Design the upper closure of a micro servo; it also guides the output and mounts the servo. Datum: case centre, z 0 at the base, x towards the output; mm.

- Case below: 19.9 × 8.2, corners R1, top z 14.6, with 1 high corner spigots.
- Mounting screws: Ø1.5, 23.5 apart, mount face z 14.6.
- Output, x 5.6: wheel Ø6.72 from z 16.7, thrust face 20.55, journal Ø4. A Ø5.8 horn hub turns above 22.1.
- Output lug: 36° wide, radius 2.55 to 3.43, top z 21.2; stop it 90° either side of +x.
- At x 1.2: wheel Ø6.64, z 14.5 to 16.5; pinion Ø3.32 to 20.55; pin Ø1, top 21.35.
- At x −2.95: pin Ø0.8, top 15.4; gear thrust face z 14.55.
- Case screws: Ø1, x −2.65, y ±2.95, tips z 17.95.

The journal takes 32 N sideways. Dusty, dry. 200,000 yearly.

The tall gears sit at one end only, so the roof stays at z 19.1 and a tower rises to 21.8 round the output, 0.3 mm below the horn. PA6 is moulded with 0.7 mm walls, thinned to about 0.5 mm beside the wheels.

The journal runs directly in a 4.04 mm bore with 1.08 mm of full bearing length: 32 N / (4 × 1.08) mm² = 7.4 MPa. A separate bush would have to share the 0.48 mm between the bore and the stop groove.

Outside the bearing's 5 mm collar, a groove 0.7 mm deep spans 216°. That is 180° of travel plus the lug's 36°.

A small boss thickens the roof over the main pin's socket. A bridge between the screw bosses holds the small pin and forms its gear's thrust face. Pilot holes of 0.8 mm take the last 3.35 mm of the case screws, which cut their own thread. The mounting tabs are 1.1 mm thick with 2.1 mm holes.

The part in FreeCAD (millimetres):

```python
"""Top cover."""

import math
import FreeCAD as App
import Part
from FreeCAD import Vector

LENGTH, WIDTH, CORNER = 19.9, 8.2, 1.0
UPPER_SEAM = 14.6
ROOF = 19.1
TOWER_TOP = 21.8
EDGE, SMALL_EDGE = 0.25, 0.15
DRAFT = 0.5
WALL, ROOF_WALL, INNER_ROUND = 0.7, 0.7, 0.2  # thin enough to need nylon
LEAD_IN = 0.2
TAB_SPAN, TAB_THICK, TAB_RADIUS, TAB_CORNER = 27.2, 1.1, 5.2, 0.6
MOUNT_PITCH, MOUNT_HOLE = 23.5, 2.1
TOWER_D, LOBE_D, LOBE_BLEND = 8.5, 4.7, 0.8
BOSS_X, BOSS_LENGTH, BOSS_WIDTH, BOSS_HIGH = 0.8, 2.7, 1.8, 0.4
DIMPLE_X, DIMPLE_D, DIMPLE_DEEP = 0.45, 1.0, 0.35
HOLLOW_LENGTH, HOLLOW_WIDTH, HOLLOW_DEEP = 1.9, 1.1, 0.12
STEP_FROM, RECESS_FROM, RECESS_TO = -8.9, -8.2, -3.4
RECESS_WIDTH, RECESS_DEEP, STEP_DEEP = 7.4, 0.7, 0.3
SCREW_X, SCREW_Y = -2.65, 2.95
HEAD_SEAT = 0.95
SCREW_LENGTH = 17
SCREW_CLEAR = 1.15
SCREW_PILOT = 0.8
SCREW_BOSS = 2.2
SCREW_END_ROOM = 0.5
OUTPUT_X, MAIN_PIN_X = 5.6, 1.2
SMALL_PIN_X = -2.95
FACES = [0.8, 0.8, 1.0, 2.0, 3.7]
CEILING = 20.6
WHEEL_GAP = 0.2
STACK_Z = [CEILING - sum(face + WHEEL_GAP for face in FACES[k:]) for k in range(1, 5)]
WHEEL_Z = [STACK_Z[1] + FACES[2] - FACES[0], *STACK_Z]
DECK = WHEEL_Z[1] - WHEEL_GAP
GEAR_ROOM, FOURTH_ROOM, PINION_ROOM = 7.06, 6.9, 3.5
MAIN_PIN_D, MAIN_PIN_LENGTH, MAIN_PIN_Z = 1.0, 12, 9.35
SMALL_PIN_D, SMALL_PIN_LENGTH = 0.8, 4
PILOT_PLAY = 0.01
HEIGHT, JOURNAL_D = 24.7, 4.0
JOURNAL_PLAY = 0.04
BEARING_D = 5.0
BEARING_MOUTH = 0.12
STOP_ANGLE = 90
LUG_ANGLE = 36
GROOVE_DEEP = 0.7
MOTOR_TOP = DECK - WALL
SMALL_PIN_Z = MOTOR_TOP  # the small pin's lower end
SCREWS = [(SCREW_X, side * SCREW_Y) for side in (-1, 1)]


def polar(radius, degrees):
    return Vector(radius * math.cos(math.radians(degrees)), radius * math.sin(math.radians(degrees)), 0)


def closed_wire(arcs, z):
    """Arcs (x, y, radius, start angle, end angle) joined by straight lines; an arc of no radius is a sharp corner."""
    curves = [[Vector(x, y, z) + polar(radius, angle) for angle in (start, (start + end) / 2, end)]
              for x, y, radius, start, end in arcs]
    edges = []
    for points, following in zip(curves, curves[1:] + curves[:1]):
        if points[0].distanceToPoint(points[2]) > 1e-6:
            edges.append(Part.Arc(*points).toShape())
        if points[2].distanceToPoint(following[0]) > 1e-6:
            edges.append(Part.LineSegment(points[2], following[0]).toShape())
    return Part.Wire(edges)


def rectangle(x_from, x_to, width, left, right, lean=0.0):
    """A rectangle with its left and right corners rounded, all sides drawn in by lean."""
    left, right = max(left - lean, 0), max(right - lean, 0)
    x_left, x_right = x_from + lean + left, x_to - lean - right
    y_left, y_right = width / 2 - lean - left, width / 2 - lean - right
    return [
        (x_right, -y_right, right, -90, 0),
        (x_right, y_right, right, 0, 90),
        (x_left, y_left, left, 90, 180),
        (x_left, -y_left, left, 180, 270),
    ]


def slot(x, length, width):
    reach = (length - width) / 2
    return [(x + reach, 0, width / 2, -90, 90), (x - reach, 0, width / 2, 90, 270)]


def case_outline(lean):
    """The case's rounded rectangle, drawn in by lean."""
    return rectangle(-LENGTH / 2, LENGTH / 2, WIDTH, CORNER, CORNER, lean)


def tower_outline(lean):
    """The gear tower and the lobe over the main pin, with blends between them."""
    y = LOBE_D / 2 + LOBE_BLEND
    reach = TOWER_D / 2 + LOBE_BLEND
    x = OUTPUT_X - math.sqrt(reach**2 - y**2)
    turn = math.degrees(math.asin(y / reach))
    return [
        (OUTPUT_X, 0, TOWER_D / 2 - lean, turn - 180, 180 - turn),
        (x, y, LOBE_BLEND + lean, -turn, -90),
        (MAIN_PIN_X, 0, LOBE_D / 2 - lean, 90, 270),
        (x, -y, LOBE_BLEND + lean, 90, turn),
    ]


def tab_outline(lean):
    """Both mounting tabs in one piece, with round ends and rounded corners."""
    middle = TAB_SPAN / 2 - TAB_RADIUS
    y = WIDTH / 2 - TAB_CORNER
    reach = TAB_RADIUS - TAB_CORNER
    x = middle + math.sqrt(reach**2 - y**2)
    turn = math.degrees(math.asin(y / reach))
    corner, end = TAB_CORNER - lean, TAB_RADIUS - lean
    return [
        (x, -y, corner, -90, -turn),
        (middle, 0, end, -turn, turn),
        (x, y, corner, turn, 90),
        (-x, y, corner, 90, 180 - turn),
        (-middle, 0, end, 180 - turn, 180 + turn),
        (-x, -y, corner, 180 + turn, 270),
    ]


def round_top(shape, z, radius):
    return shape.makeFillet(radius, [e for e in shape.Edges if all(v.Z > z - 0.001 for v in e.Vertexes)])


def drafted(outline, z_from, z_to, edge=0.0):
    """An outline drawn from one height to another, its sides leaning in by the mould's draft; edge rounds the far end."""
    lean = (z_to - z_from) * math.tan(math.radians(DRAFT))
    prism = Part.makeLoft([closed_wire(outline(0.0), z_from), closed_wire(outline(lean), z_to)], True, True)
    return round_top(prism, z_to, edge) if edge else prism


def prism(arcs, z, height):
    return Part.Face(closed_wire(arcs, z)).extrude(Vector(0, 0, height))


def countersunk(x, y, z, radius, mouth, depth, angle):
    """A hole going up from z, with a conical mouth."""
    base = Vector(x, y, z)
    sink = Part.makeCone(mouth, 0, mouth / math.tan(math.radians(angle / 2)), base)
    return Part.makeCylinder(radius, depth, base).fuse(sink)


# Roof, with the gear tower and the lobe over the main pin
cover = drafted(case_outline, UPPER_SEAM, ROOF, SMALL_EDGE)
cover = cover.fuse(drafted(tower_outline, ROOF - ROOF_WALL, TOWER_TOP, EDGE)).removeSplitter()
cover = cover.common(drafted(case_outline, UPPER_SEAM, HEIGHT)).removeSplitter()

# Mounting tabs
cover = cover.fuse(drafted(tab_outline, UPPER_SEAM, UPPER_SEAM + TAB_THICK, SMALL_EDGE)).removeSplitter()
for side in (-1, 1):
    cover = cover.cut(Part.makeCylinder(MOUNT_HOLE / 2, HEIGHT, Vector(side * MOUNT_PITCH / 2, 0, 0)))

# Boss on the lobe, with its hollow and dimple
boss_top = TOWER_TOP + BOSS_HIGH
boss = prism(slot(BOSS_X, BOSS_LENGTH, BOSS_WIDTH), TOWER_TOP, BOSS_HIGH)
cover = cover.fuse(round_top(boss, boss_top, EDGE)).removeSplitter()
cover = cover.cut(prism(slot(BOSS_X, HOLLOW_LENGTH, HOLLOW_WIDTH), boss_top, -HOLLOW_DEEP))
cover = cover.cut(Part.makeCylinder(DIMPLE_D / 2, DIMPLE_DEEP, Vector(DIMPLE_X, 0, boss_top - DIMPLE_DEEP)))

# Stepped recess over the motor
for start, deep in ((STEP_FROM, STEP_DEEP), (RECESS_FROM, RECESS_DEEP)):
    cover = cover.cut(prism(rectangle(start, RECESS_TO, RECESS_WIDTH, EDGE, EDGE), ROOF, -deep))
cover = cover.removeSplitter()

# Room over the motor, as far as the bridge that holds the small pin
bridge_from = SCREW_X - SCREW_BOSS / 2
bridge_to = SCREW_X + SCREW_BOSS / 2
room_end, room_width, room_corner = LENGTH / 2 - WALL, WIDTH - 2 * WALL, CORNER - WALL
cover = cover.cut(drafted(
    lambda lean: rectangle(-room_end, bridge_from, room_width, room_corner, 0, lean),
    UPPER_SEAM, ROOF - RECESS_DEEP - ROOF_WALL, INNER_ROUND))

# Gear room; the walls are thinned beside the wheels
cover = cover.cut(drafted(
    lambda lean: rectangle(bridge_to, room_end, room_width, 0, room_corner, lean),
    UPPER_SEAM, ROOF - ROOF_WALL, INNER_ROUND))
for x, d, top in ((MAIN_PIN_X, FOURTH_ROOM, ROOF - ROOF_WALL), (OUTPUT_X, GEAR_ROOM, CEILING), (MAIN_PIN_X, PINION_ROOM, CEILING)):
    high = top - UPPER_SEAM
    cover = cover.cut(Part.makeCone(d / 2 + high * math.tan(math.radians(DRAFT)), d / 2, high, Vector(x, 0, UPPER_SEAM)))

# Output bearing, whole all round, and outside its collar the groove whose ends stop the lug
journal = (JOURNAL_D + JOURNAL_PLAY) / 2
cover = cover.cut(countersunk(OUTPUT_X, 0, CEILING, journal, journal + BEARING_MOUTH, HEIGHT - CEILING, 90))
output = Vector(OUTPUT_X, 0, CEILING)
groove_angle = 2 * STOP_ANGLE + LUG_ANGLE
groove = Part.makeCylinder(GEAR_ROOM / 2, GROOVE_DEEP, output, Vector(0, 0, 1), groove_angle)
groove.rotate(output, Vector(0, 0, 1), -groove_angle / 2)
cover = cover.cut(groove.cut(Part.makeCylinder(BEARING_D / 2, GROOVE_DEEP, output)))

# Sockets of the gear pins and pilot holes of the case screws, with lead-ins
for x, d, mouth, top in ((MAIN_PIN_X, MAIN_PIN_D, CEILING, MAIN_PIN_Z + MAIN_PIN_LENGTH), (SMALL_PIN_X, SMALL_PIN_D, UPPER_SEAM, SMALL_PIN_Z + SMALL_PIN_LENGTH)):
    cover = cover.cut(countersunk(x, 0, mouth, (d + PILOT_PLAY) / 2, (d + LEAD_IN) / 2, top + WHEEL_GAP - mouth, 90))
for x, y in SCREWS:
    cover = cover.cut(countersunk(x, y, UPPER_SEAM, SCREW_PILOT / 2, SCREW_CLEAR / 2, HEAD_SEAT + SCREW_LENGTH + SCREW_END_ROOM - UPPER_SEAM, 60))

result = cover.removeSplitter()
Part.show(result)
```
